This link joins the shoulder and elbow housings of a robot arm. Datum: centre of the shoulder's face, z toward the elbow, 0° at the locating pins.

- Shoulder face at z = 0: Ø145, recess Ø122 × 2.5, twelve M5 threads on Ø135 from 15°, pin Ø5 at radius 67.5.
- Elbow face at z = 550, parallel: Ø114, recess Ø64 × 2.5, eight M5 threads on Ø80 from 22.5°, pin Ø4 at radius 40.
- A rubber collar grips Ø145 and hides everything up to z = 31. Beyond it no link screw may show.
- A cable bundle about 5 thick runs inside.
- Hose clamps need three M4 threads, 16 apart along z, at z = 106 and 400, on both sides (90° and 270°).
- Bending moment at the shoulder: 450 Nm peak.

It is wiped down and knocked in use. 200 a year are needed, and no tool may cost over €8,000.

A hollow tapering link at 200 a year suits sand casting: a pattern and core box stay within the tool limit, and a die would not. A356 is poured round a core that passes through both ends. The ends and screw seats are then turned, and the holes drilled in a jig.

The tube goes from Ø122 to Ø108 and flares to Ø114 at the elbow, with 5 mm walls. Behind the 8 mm root flange a neck is turned to Ø120, so the M5 heads seat clear of its fillet, under the collar. That is the most stressed section: Ø120 over Ø112 has 40,900 mm³, so 450 Nm gives 11 MPa.

The elbow screws go in from inside, through a 10 mm end wall, with a long driver from the open root.

The hose threads sit in four raised pads. The core follows each pad at 5 mm and leaves only a Ø8 boss behind each thread, because a solid pad would freeze last and shrink.

The model, in CadQuery:

```python
"""Upper arm."""

import math
import cadquery as cq

UPPER_ARM = 700
SLIP = 0.03
LEAD_IN = 0.5
SCREW_CLEAR, SCREW_HEAD = 5.5, 8.5
PILOT_DEPTH = 2.5
STOCK = 2  # left on cast faces that are machined

LARGE_D, LARGE_BRANCH_X = 145, 84  # J1 and J2
MEDIUM_D, MEDIUM_BRANCH_X = 114, 66  # J3
UPPER_LENGTH = UPPER_ARM - LARGE_BRANCH_X - MEDIUM_BRANCH_X
UPPER_FLANGE, UPPER_WALL, ROOT_FILLET = 8, 5, 2
ROOT_NECK, ROOT_NECK_LENGTH = 120, 8  # turned behind the flange, under the collar, to seat its screws
UPPER_ROWS = [(122, UPPER_FLANGE), (118, 126), (112, 266), (108, 400), (108, 460), (MEDIUM_D, 526)]  # diameter, z
ROOT_PILOT, ROOT_DOWEL, ROOT_SCREWS, ROOT_PCD = 122, 5, 12, 135
TOP_PILOT, TOP_PORT, TOP_WALL, TOP_DOWEL, TOP_SCREWS, TOP_PCD = 64, 56, 10, 4, 8, 80
PADS = [(106, 61.5), (400, 56)]  # dress-pack pads on both sides: z, height over the axis
PAD_LENGTH, PAD_WIDTH, PAD_PITCH, PAD_SCREW, PAD_THREAD, PAD_THICK = 80, 18, 16, 4, 6, 11
PAD_BOSS_D, PAD_BOSS_DRAFT, PAD_BOSS_RADIUS = 8, 3, 2  # the core follows each pad, and leaves one boss behind each thread


def level(z):
    return cq.Workplane("XY", origin=(0, 0, z))


def waisted(wall, z0, z1):
    """The upper arm's round body, so far inside its skin."""
    points = [(d / 2 - wall, z) for d, z in UPPER_ROWS]
    return (
        cq.Workplane("XZ")
        .spline(points)
        .lineTo(points[-1][0], z1)
        .lineTo(0, z1)
        .lineTo(0, z0)
        .lineTo(points[0][0], z0)
        .close()
        .revolve(360, (0, 0, 0), (0, 1, 0))
    )


pad_planes = [
    cq.Plane(origin=(0, side * height, z), xDir=(0, 0, 1), normal=(0, side, 0))
    for z, height in PADS
    for side in (1, -1)
]
pad_spots = [(k * PAD_PITCH, 0) for k in (-1, 0, 1)]


def pad(plane, wall, drop=8):
    """A pad, whose flanks slope at 45 degrees, so far inside its skin."""
    less = 2 * wall * math.tan(math.radians(45 / 2))
    length, width, radius = PAD_LENGTH - less, PAD_WIDTH - less, 6 - less / 2
    foot = cq.Sketch().rect(length + 2 * drop, width + 2 * drop).vertices().fillet(radius + drop)
    top = cq.Sketch().rect(length, width).vertices().fillet(radius)
    return (
        cq.Workplane(plane)
        .workplane(offset=-wall - drop)
        .placeSketch(foot, top.moved(cq.Location(cq.Vector(0, 0, drop))))
        .loft()
    )


def upper_arm_skin():
    skin = (
        waisted(0, 0, UPPER_LENGTH)
        .union(level(0).circle(LARGE_D / 2).extrude(UPPER_FLANGE))
        .union(level(0).circle(ROOT_NECK / 2 + ROOT_FILLET).extrude(UPPER_FLANGE + ROOT_FILLET))
    )
    for plane in pad_planes:
        skin = skin.union(pad(plane, 0))
    return skin


def upper_arm_room(past=3):
    core = waisted(UPPER_WALL, -past, UPPER_LENGTH - TOP_WALL - STOCK).faces(">Z").edges().fillet(4)
    core = core.union(level(UPPER_LENGTH + past).circle(TOP_PORT / 2).extrude(-past - 2 * TOP_WALL))
    for plane in pad_planes:
        bosses = (
            cq.Workplane(plane)
            .workplane(offset=-PAD_THICK)
            .pushPoints(pad_spots)
            .circle(PAD_BOSS_D / 2)
            .extrude(PAD_THICK, taper=-PAD_BOSS_DRAFT)
        )
        core = core.union(pad(plane, UPPER_WALL)).cut(bosses)
        # both ends of this pad's bosses
        core = (
            core.edges()
            .filter(lambda e: e.IsClosed() and (e.Center() - plane.origin).Length < 2 * PAD_PITCH)
            .fillet(PAD_BOSS_RADIUS)
        )
    return core


def spigot(pilot, z, way):
    """The pilot on a tube's end at z, pointing up (1) or down (-1)."""
    return (
        level(z)
        .circle((pilot - SLIP) / 2)
        .extrude(way * (PILOT_DEPTH - 0.5))
        .faces(">Z" if way > 0 else "<Z")
        .edges()
        .chamfer(LEAD_IN)
    )


neck = (
    level(UPPER_FLANGE)
    .circle((LARGE_D + STOCK) / 2)
    .circle(ROOT_NECK / 2)
    .extrude(ROOT_NECK_LENGTH)
    .edges(cq.selectors.RadiusNthSelector(0))
    .fillet(ROOT_FILLET)
)
top_seat = level(UPPER_LENGTH - TOP_WALL).circle((TOP_PCD + SCREW_HEAD + 1.5) / 2).extrude(-2 * STOCK)

arm = (
    upper_arm_skin()
    .union(spigot(ROOT_PILOT, 0, -1))
    .union(spigot(TOP_PILOT, UPPER_LENGTH, 1))
    .cut(upper_arm_room())
    .cut(neck)
    .cut(top_seat)
)
for pcd, count, dowel, z, depth in (
    (ROOT_PCD, ROOT_SCREWS, ROOT_DOWEL, UPPER_FLANGE, UPPER_FLANGE),
    (TOP_PCD, TOP_SCREWS, TOP_DOWEL, UPPER_LENGTH, TOP_WALL),
):
    arm = arm.cut(level(z).polarArray(pcd / 2, 180 / count, 360, count).circle(SCREW_CLEAR / 2).extrude(-depth))
    arm = arm.cut(level(z).moveTo(pcd / 2, 0).circle((dowel + SLIP) / 2).extrude(-depth))
for plane in pad_planes:
    arm = arm.cut(cq.Workplane(plane).pushPoints(pad_spots).circle(PAD_SCREW / 2).extrude(-PAD_THREAD - 1.5))

result = arm
```
